An electrician works each of a contactor's four load terminals with one screw, using a size 2 cross bit or a flat blade, and tightens it to 1.2 N m; 1.2 million screws a year go into boards that may be damp. The tip turns on a fixed copper bar, and measured forward from there a clamp with an M4 x 0.7 thread sits at 0.3 to 2.4 mm when open and travels 4 mm forward to squeeze the wire. A plastic guard 10 mm from the bar has a 5 mm hole for the screwdriver, and must keep the screw in and take its push when it is undone; the pocket behind it measures 7.4 x 6.4 mm.

The clamp's thread ends 2.4 + 4 = 6.4 mm from the bar when shut, so a shank of 7.5 mm leaves 1.1 mm under the head. With a head 2.4 mm high the screw is 9.9 mm long and just fits behind the guard.

The head is 5.6 mm across. It can't pass the 5 mm hole, and its domed edge bears on the hole's rim when the screw is undone, so the clamp is driven open.

Tightening squeezes the shank between tip and clamp with 1.2 N m / (0.2 x 4 mm) = 1.5 kN. On the thread's core, 3.14 mm across, that is 1,500 / 7.7 = 195 MPa. The torque also twists the core, with 16 x 1,200 / (3.14 x 3.14³) = 197 MPa of shear. Together they count as at most √(195² + 3 x 197²) = 393 MPa, so I choose 23MnB4, hardened after cold heading and thread rolling to class 8.8, which yields at 640 MPa. Nickel plating protects it from damp.

The cross is 2 mm deep for the size 2 bit. A slot 1 mm wide and 1.3 mm deep runs right across for a flat blade. The tip is flat, with a 0.35 mm chamfer that leads it into the thread.

CAD program (CadQuery, mm):

```python
"""Power screw."""

import math

import cadquery as cq

POWER = dict(d=4, pitch=0.7, length=7.5)
HEAD_D, HEAD_H, DOME = 5.6, 2.4, 0.7
CROSS_L, CROSS_W, CROSS_DEEP, SLOT_DEEP, CONE_D, CONE_DEEP = 4.2, 1, 2, 1.3, 2.8, 2.5  # for a size 2 bit; straight flanks
size = POWER

r, rim, under = size["d"] / 2, HEAD_D / 2, size["length"]
top, point = under + HEAD_H, size["pitch"] / 2

# the dome's arc is level where it meets the cone
run = rim - CONE_D / 2
dome_r = (run**2 + DOME**2) / (2 * DOME)
half = math.atan2(DOME, run)
dome_mid = (CONE_D / 2 + dome_r * math.sin(half), top - dome_r * (1 - math.cos(half)))

bolt = (
    cq.Workplane("XZ")
    .polyline([
        (CONE_D / 2, top), (0, top - CONE_DEEP), (0, 0), (r - point, 0),
        (r, point), (r, under), (rim, under), (rim, top - DOME),
    ])
    .threePointArc(dome_mid, (CONE_D / 2, top))
    .close()
    .revolve(360, (0, 0), (0, 1))
)

cross = (
    cq.Workplane("XY", origin=(0, 0, top - CROSS_DEEP))
    .box(CROSS_L, CROSS_W, CROSS_DEEP, centered=(True, True, False))
    .union(
        cq.Workplane("XY", origin=(0, 0, top - CROSS_DEEP))
        .box(CROSS_W, CROSS_L, CROSS_DEEP, centered=(True, True, False))
    )
)
slot = (
    cq.Workplane("XY", origin=(0, 0, top - SLOT_DEEP))
    .box(2 * HEAD_D, CROSS_W, SLOT_DEEP, centered=(True, True, False))
)

result = bolt.cut(cross).cut(slot)
```
